A cast elbow on a vineyard robot arm is open on one side for access, and this part closes it.

Requirements, measured from the elbow's machined face:
- The face's outline is a rounded square, |x|^2.7 + |y|^2.7 = 54^2.7 in mm. The lid should carry on its outside without a ledge. The opening in the middle of the face is round, 54 mm across.
- Three M3 threads, 6 mm deep, on a 66 mm circle at 60°, 180° and 300°, for button-head screws 8 mm long.
- A foam gasket, 2 mm thick and 2.8 wide, runs along the edge and should end up 1.35 mm thick.
- A stick-on plate, 73.6 mm across its flats and 0.5 thick, covers the screws and keeps rain out of their holes.
- Canes brush over it; no edge may catch them.
- Yearly number: 1,000.

This is a shallow shell that sees knocks but no working load. PC-ABS is tough in the cold, and injection moulding gives shell, bosses and screw wells in one shot.

Three bosses reach 1.35 mm past the rim and stand on the metal. Tightening the screws therefore can't crush the gasket beyond its set thickness. Under each head lie 2.5 mm of plastic, so an M3 x 8 screw enters the thread by 5.5 of its 6 mm.

The wall is 2.5 mm. The outside follows the elbow's outline and turns over a 4 mm edge in three bevels, so canes slide off. The middle is sunk by 2 mm for the cover plate, and the screw heads lie in wells below it. The whole lid is 8 mm high. Nothing is undercut, so the mould opens straight.

The recess is 80 mm across its flats, for a cover plate of 79.6 mm. With a plate of 73.6 mm, the screw's well at 180° ends only 0.7 mm inside the plate's edge, and so narrow a strip of glue won't keep rain out. The wider plate makes the strip 3.7 mm wide, and its designer is asked for these 6 mm more. The arm's three large joint caps take the same plate, so their designer is asked for the same recess.

The part in FreeCAD (millimetres):

```python
"""Elbow lid. The elbow's machined face lies at z = 97, and the lid's outside points up."""

import math
import FreeCAD as App
import Part
from FreeCAD import Vector

cap_n = 2.7
recess_r, recess_n = 40, 2.9  # the plate in this recess is glued down 3.7 past the screw wells
pillar_r = 33
PILLAR_ANGLES = (60, 180, 300)
CAP_WALL = 2.5
CAP_EDGE = 4
RECESS_DEPTH = 2
GASKET_GAP = 1.35
ELBOW_END = 97
ELBOW_TOP = 105
ELBOW_R = 54


def polar(r, angle):
    return r * math.cos(math.radians(angle)), r * math.sin(math.radians(angle))


def squircle_reach(r, n, angle):
    return r / sum(abs(v) ** n for v in polar(1, angle)) ** (1 / n)


def squircle(r, n, z):
    """A rounded square, r to its flats; n = 2 gives a circle."""
    points = [Vector(*polar(-squircle_reach(r, n, angle), angle), z) for angle in range(0, 360, 15)]
    curve = Part.BSplineCurve()
    curve.interpolate(Points=points, PeriodicFlag=True, Parameters=[float(k) for k in range(25)])
    return Part.Wire([curve.toShape()])


def cap_body(rim, crown, top, inset=0):
    """A cap's outside or, with inset, its hollow: from the rim up to a bevelled edge and a sunken face."""
    r, z = rim
    bevels = [polar(CAP_EDGE - inset, a) for a in ((0, 90) if inset else (0, 30, 60, 90))]
    sections = [squircle(r - inset, cap_n, z)]
    sections += [squircle(crown - CAP_EDGE + out, cap_n, top - CAP_EDGE + up) for out, up in bevels]
    body = Part.makeLoft(sections, True, True)
    floor, wide = top - RECESS_DEPTH - inset, recess_r + 0.4 * inset
    recess = Part.makeLoft([squircle(wide, recess_n, floor),
                            squircle(wide + RECESS_DEPTH + 0.5, recess_n, floor + RECESS_DEPTH + 0.5)], True, True)
    return body.cut(recess)


def cap_bosses(seat, top):
    root = top - RECESS_DEPTH - CAP_WALL / 2
    return [Part.makeCone(4.7, 4.9, root - seat, Vector(*polar(pillar_r, a), seat)) for a in PILLAR_ANGLES]


def cap_holes(seat, top):
    holes = []
    for a in PILLAR_ANGLES:
        x, y = polar(pillar_r, a)
        head = seat + CAP_WALL
        holes.append(Part.makeCone(1.7, 1.75, CAP_WALL, Vector(x, y, seat)))
        holes.append(Part.makeCone(3.05, 3.15, top - head, Vector(x, y, head)))
    return holes


rim = (ELBOW_R, ELBOW_END + GASKET_GAP)
crown = ELBOW_R - 0.1

cap = cap_body(rim, crown, ELBOW_TOP)
cap = cap.cut(cap_body(rim, crown, ELBOW_TOP, CAP_WALL))
cap = cap.multiFuse(cap_bosses(ELBOW_END, ELBOW_TOP))
for hole in cap_holes(ELBOW_END, ELBOW_TOP):
    cap = cap.cut(hole)

result = cap
Part.show(result)
```
